A robotic mower of 17.8 kg drives nose first onto this base to charge.

Datum: x from the centre, y forward from the parked drive axle, z = 0 on the ground.

- Parked wheels stand at z = 10: tyres at x = ±190, 50 mm wide; casters at (±110, 392), 48 mm wide.
- The nose has a notch 43.3 mm wide, up to z = 71. The bumper's front stops at y = 523 and must be touched if the mower overruns by 2 mm.
- The trimmer head hangs to z = 58 at (-262, 200).
- The bumper and the side skirts, which reach out to x = ±220, hang to z = 56.
- Contact tower: stands at z = 52. Screws at (±180, 540 and 560) from below and (±141.5, 540 and 560) from above. Leads pass at (±180, 550).
- Circuit board hung at z = 39: two screws at (35, 551) and (89, 551).
- Power socket, 12 mm thread, in the front face at x = 120, z = 28.
- Ground anchors with 12 mm shanks.
- Ground available: 850 x 600 mm. Rain, wet tyres.
- 60,000 a year.

It lies flat on the lawn and must stay flat, so I mould it in one piece of glass-filled polypropylene, 745 x 540 mm. The deck is 3.5 mm thick on a grid of ribs that reach the ground.

The rear edge is only 2.6 mm high and ramps up to 8.5 mm. Cross ribs under the tyres and pads under the casters bring both to 10 mm, and the ribs give wet tyres grip.

Hollow rails, 52 mm high, run along the sides and across the front. They stiffen the plate, carry the tower and stay 4 mm below the parked mower's skirts and 6 mm below the trimmer head.

A guide in the middle starts 5 mm wide and grows to about 42 mm at the notch's height, so it catches the nose from some 19 mm off line and centres it within 1 mm. The buffer on top of it stands about 2 mm ahead of the parked bumper.

Eight sunk 13 mm holes take the anchors. The sprue's place is drilled out as a drain.

The part in CadQuery (millimetres):

```python
"""Dock base."""

import math
import cadquery as cq

WALL = 3.0  # housings
DRAFT = math.tan(math.radians(1.2))
RIB_DRAFT = math.tan(math.radians(0.6))
SHELL_WALL = 3.5  # the large mouldings
CORNER, SHELL_CORNER = WALL / 2, SHELL_WALL / 2  # radii where two walls meet; the outside of such a corner has up to one wall more
GROUND = 10  # top of the grip ribs and the casters' pads, on which the wheels stand
BIG, SMALL = (3.9, 13, 7.4, 3.2, 3.1, 4.6, 8.4), (2.9, 9.5, 5.5, 2.4, 2.3, 3.4, 6.2)
SPRUE_HOLE = 9
DOCK_BOARD_HOLES = ((-27, 0), (27, 0))
DOCK_BOARD_AT = (62, 551, 39)
CASTER_AT = (110, 420)
TRAIL = 28
DOCK = ((270, -163, 45), (270, 207, 14), (216, 300, 50), (216, 582, 6))
DOCK_PLATE, DOCK_EDGE, DOCK_RAMP_Y, RAIL_Z = 8.5, 2.6, -70, 52
RAIL = ((196, 521, 70), (196, 232, 40), (229, 172, 8), (232, 157, 4), (268.5, 157, 8), (268.5, 206.5, 13), (214.5, 299.5, 51), (214.5, 580.5, 5))
GRIP_RIBS, GRIP_RIB_X, GRIP_RIB_PITCH, GRIP_TEETH = range(-8, 6), 90, 19, (6, 126, 21)  # counted from the axle; the teeth: number, first, pitch
ANCHORS = ((176, -82), (140, 150), (140, 300), (60, 480))
LINER_X = 180
FOOT_SCREWS = (540, 560)
FOOT_HOLES = ((141.5, 540), (141.5, 560))
GUIDE, GUIDE_TOP = ((2.5, 452, 2), (22, 505, 20), (22, 546, 4)), 66  # centres the nose to 1 mm from 20 mm off
BUFFER_Y, BUFFER_TOP = (524.5, 542), 92  # trips the bumper 2 mm past home
SOCKET_AT = (120, 28)
SOCKET_HOLE = 12.5
LEAD_HOLE = 6
DRAIN_AT = (0, 225)


def between(table, at):
    """The value that a table of (place, value) has at a place."""
    (a, u), (b, v) = next((pair for pair in zip(table, table[1:]) if at <= pair[1][0]), table[-2:])
    return u + (v - u) * (at - a) / (b - a)


def both(points):
    """Points on the right, and their twins on the left."""
    return [(s * p[0], *p[1:]) for p in points for s in (1, -1)]


def closed(half):
    """A whole outline from its right half."""
    return [*half, *((-p[0], *p[1:]) for p in reversed(half))]


def oblong(x, y, wide, long, r):
    return [(x + wide / 2, y - long / 2, r), (x + wide / 2, y + long / 2, r), (x - wide / 2, y + long / 2, r), (x - wide / 2, y - long / 2, r)]


def contour(corners, z=0.0, inset=0.0):
    """A closed wire through corners (x, y, radius), anticlockwise, moved inward by inset."""
    edges, ends = [], []
    for k, corner in enumerate(corners):
        before, here, after = (cq.Vector(p[0], p[1], z) for p in (corners[k - 1], corner, corners[(k + 1) % len(corners)]))
        u, v = (here - before).normalized(), (after - here).normalized()
        turn = math.atan2(u.cross(v).z, u.dot(v))
        inward = cq.Vector(-u.y - v.y, u.x + v.x, 0).normalized()
        here = here + inward * (inset / math.cos(turn / 2))
        if len(corner) < 3 or not corner[2]:
            ends.append((here, None, here))
            continue
        r = max(corner[2] - math.copysign(1, turn) * inset, 0.5)
        leg, rise = r * abs(math.tan(turn / 2)), r * (1 / math.cos(turn / 2) - 1)
        ends.append((here - u * leg, here + inward * math.copysign(rise, turn), here + v * leg))
    for (a, middle, b), following in zip(ends, ends[1:] + ends[:1]):
        if middle is not None:
            edges.append(cq.Edge.makeThreePointArc(a, middle, b))
        edges.append(cq.Edge.makeLine(b, following[0]))
    return cq.Wire.assembleEdges(edges)


def stack(corners, levels):
    """A body through one outline at levels (height, inset)."""
    return cq.Solid.makeLoft([contour(corners, z, inset) for z, inset in levels], True)


def drafted(corners, root, tip, inset=0.0, draft=DRAFT):
    """A wall that narrows from its root to its tip."""
    return stack(corners, [(root, inset), (tip, inset + abs(tip - root) * draft)])


def peg(x, y, d, root, tip, draft=RIB_DRAFT):
    """A round boss or core, d across at its tip."""
    profile = [(0, root), (d / 2 + abs(tip - root) * draft, root), (d / 2, tip), (0, tip)]
    return cq.Workplane("XZ", origin=(x, y, 0)).polyline(profile).close().revolve(360, (0, 0), (0, 1)).val()


def pilot(x, y, mouth, end, screw=BIG):
    """A cored hole for a thread-forming screw."""
    return peg(x, y, screw[4] + 0.1 - 2 * abs(end - mouth) * RIB_DRAFT, mouth, end)


def rib(a, b, root, tip, thick=1.6):
    """A drafted rib from a to b, thick at its tip."""
    across = cq.Vector(a[1] - b[1], b[0] - a[0], 0).normalized() * (thick / 2)
    corners = [(p[0] + s * across.x, p[1] + s * across.y) for p, s in ((a, -1), (b, -1), (b, 1), (a, 1))]
    return stack(corners, [(root, -abs(tip - root) * RIB_DRAFT), (tip, 0)])


def rounded(solid, radius, end=">Z"):
    """A body or a room, rounded along the rim of the face at its end."""
    return solid.fillet(radius, solid.faces(end).Edges())


def hollow(edge, shape):
    """Whether two faces meet in a sharp hollow corner at an edge."""
    at = edge.positionAt(0.5)
    normals = [face.normalAt(at).normalized() for face in edge.ancestors(shape, "Face").Faces()]
    a, b = normals[0], normals[-1]
    return a.cross(b).Length > 0.2 and shape.isInside(at + (a - b).normalized() * 0.01)


def blended(radius, first, *more):
    """Bodies or rooms run into one, with a radius where they meet."""
    whole = first.fuse(*more).clean()
    return whole.fillet(radius, [edge for edge in whole.Edges() if hollow(edge, whole)])


def group(pieces):
    """Pieces to add or to cut in one go."""
    return cq.Workplane().newObject(list(pieces))


def dock_z(y):
    return min(between([(DOCK[0][1], DOCK_EDGE), (DOCK_RAMP_Y, DOCK_PLATE)], y), DOCK_PLATE)


def board_holes(holes, at):
    return [(at[0] + x, at[1] + y, at[2]) for x, y in holes]


rear = DOCK[0][1]
ramp = cq.Plane((0, rear, DOCK_EDGE), (1, 0, 0), (0, DOCK_EDGE - DOCK_PLATE, DOCK_RAMP_Y - rear))


def under_ramp(solid, offset=0.0):
    """The part of a body below the ramp, or below a plane at an offset from it."""
    above = cq.Workplane(ramp).workplane(offset=offset).box(1500, 2000, 100, centered=(True, True, False))
    return solid.cut(above.val())


rails = [(-x, y, r) for x, y, r in RAIL[::-1]] + list(RAIL)
base = cq.Workplane(obj=under_ramp(stack(closed(DOCK), [(0, 0), (2, 0.1), (DOCK_PLATE, 9)])))

# the rails, the guide for the mower's nose and the buffer on it; the radius at their feet ends with the flat of the deck
rail = stack(rails, [(1, 0), (RAIL_Z - 2, 1.5), (RAIL_Z, 3.2)])
guide = drafted(closed(GUIDE), 1, GUIDE_TOP, -(DOCK_PLATE - 2) * DRAFT)
buffer = oblong(0, sum(BUFFER_Y) / 2, 2 * GUIDE[-1][0] - 10, BUFFER_Y[1] - BUFFER_Y[0], 3)
flat = cq.Workplane(origin=(0, 300, 0)).box(560, 600, DOCK_PLATE, centered=(True, True, False)).val()
feet = drafted(closed(DOCK), DOCK_PLATE - 1, DOCK_PLATE + 2, 10, 0.1)
base = base.union(group([
    blended(CORNER, rail, guide, drafted(buffer, GUIDE_TOP - 1, BUFFER_TOP)),
    *(blended(CORNER, flat, wall).intersect(feet) for wall in (rail, guide)),
]))

# grip ribs that run down over the edge, and the teeth on the first two
rows, (count, first, pitch) = [k * GRIP_RIB_PITCH for k in GRIP_RIBS], GRIP_TEETH
crests = under_ramp(stack(closed(DOCK), [(2, 1.2), (3.6, 1.4), (GROUND, 9)]), GROUND - DOCK_PLATE)
base = base.union(group(
    crests.intersect(drafted(oblong(x, y, 200, 6, 0), 1, GROUND + 1, draft=0.15))
    for x, y in both([(GRIP_RIB_X + 100, y) for y in rows])
))
base = base.union(group(
    stack(oblong(x, y - 0.6, 11, 8, 0), [(dock_z(y) - 1, -0.4), (dock_z(y) + 3, 2)])
    for x, y in both([(first + pitch * k, y) for k in range(count) for y in rows[:2]])
))
base = base.cut(group([under_ramp(stack(closed(DOCK), [(-1, 4), (DOCK_PLATE - SHELL_WALL, 10.5)]), -SHELL_WALL)]))
base = base.cut(group([
    rounded(stack([(x, y, max(r, 7.5)) for x, y, r in rails], [(-1, SHELL_WALL), (RAIL_Z - SHELL_WALL, SHELL_WALL + 1.6)]), SHELL_CORNER)
]))

# the room in the guide and the buffer
tip, end = GUIDE[0][1] + 6, GUIDE[-1][1] - WALL
half = rounded(drafted([(-30, tip), (1, tip), *((x - WALL, min(y, end), r) for x, y, r in GUIDE[1:]), (-30, end)], 0, GUIDE_TOP - WALL, -0.15), CORNER)
base = base.cut(group([
    half.intersect(half.mirror("YZ")),
    rounded(drafted([(x, y, 5.5) for x, y, _ in buffer], GUIDE_TOP - WALL - 2, BUFFER_TOP - WALL, WALL), CORNER),
]))
seats = board_holes(DOCK_BOARD_HOLES, DOCK_BOARD_AT)
base = base.union(group(peg(x, y, SMALL[6], RAIL_Z - 1, z) for x, y, z in seats))
base = base.cut(group(pilot(x, y, z, RAIL_Z - 2.5, SMALL) for x, y, z in seats))

# ribs underneath
under = DOCK_PLATE - 2
base = base.union(group(
    rib((x, -60), (x, stop), under, 0, 2) for x, stop in both([(35, 512), (110, 512), (165, 500), (215, 145)])
))
base = base.union(group(
    rib((-reach, y), (reach, y), under, 0, 2)
    for reach, places in ((250, (-42, 12, 66, 120)), (188, (190, 260, 330, 390, 440)))
    for y in places
))

# the pads on which the casters stand
base = base.union(group(
    stack(oblong(x, y - TRAIL, 60, 50, 8), [(DOCK_PLATE - 1, -3), (GROUND, 2)]) for x, y in both([CASTER_AT])
))

# sunk holes for the ground anchors, and holes for the tower's screws
base = base.union(group(rounded(peg(x, y, 31, dock_z(y) - 2, 0, 0.3), WALL, "<Z") for x, y in both(ANCHORS)))
body = base.val()
around = [
    edge for edge in body.Edges()
    if any(math.dist(edge.positionAt(0.5).toTuple()[:2], at) < 18 for at in both(ANCHORS)) and hollow(edge, body)
]
base = cq.Workplane(obj=body.fillet(CORNER, around))
sink = (
    cq.Workplane("XZ")
    .polyline([(0, -1), (6.5, -1), (6.5, 2.6), (12.5, 2.6), (15, 12), (0, 12)])
    .close()
    .revolve(360, (0, 0), (0, 1))
    .edges(cq.selectors.RadiusNthSelector(1))
    .fillet(CORNER)
)
base = base.cut(group(sink.translate((x, y, 0)).val() for x, y in both(ANCHORS)))
base = base.union(group(peg(x, y, BIG[6], RAIL_Z - 1, RAIL_Z - 10) for x, y in both(FOOT_HOLES)))
base = base.cut(group(pilot(x, y, RAIL_Z, RAIL_Z - 11) for x, y in both(FOOT_HOLES)))
top = cq.Workplane("XY", origin=(0, 0, RAIL_Z))
base = base.cut(top.pushPoints(both([(LINER_X, y) for y in FOOT_SCREWS])).circle(BIG[5] / 2).extrude(-5, combine=False))
base = base.cut(top.pushPoints(both([(LINER_X, sum(FOOT_SCREWS) / 2)])).circle(LEAD_HOLE / 2).extrude(-5, combine=False))

# the socket's hole, and a drain where the sprue was
base = base.cut(cq.Workplane("XZ", origin=(SOCKET_AT[0], DOCK[-1][1], SOCKET_AT[1])).circle(SOCKET_HOLE / 2).extrude(12))
base = base.cut(cq.Workplane("XY", origin=(*DRAIN_AT, 0)).circle(SPRUE_HOLE / 2).extrude(GROUND))

result = base
```
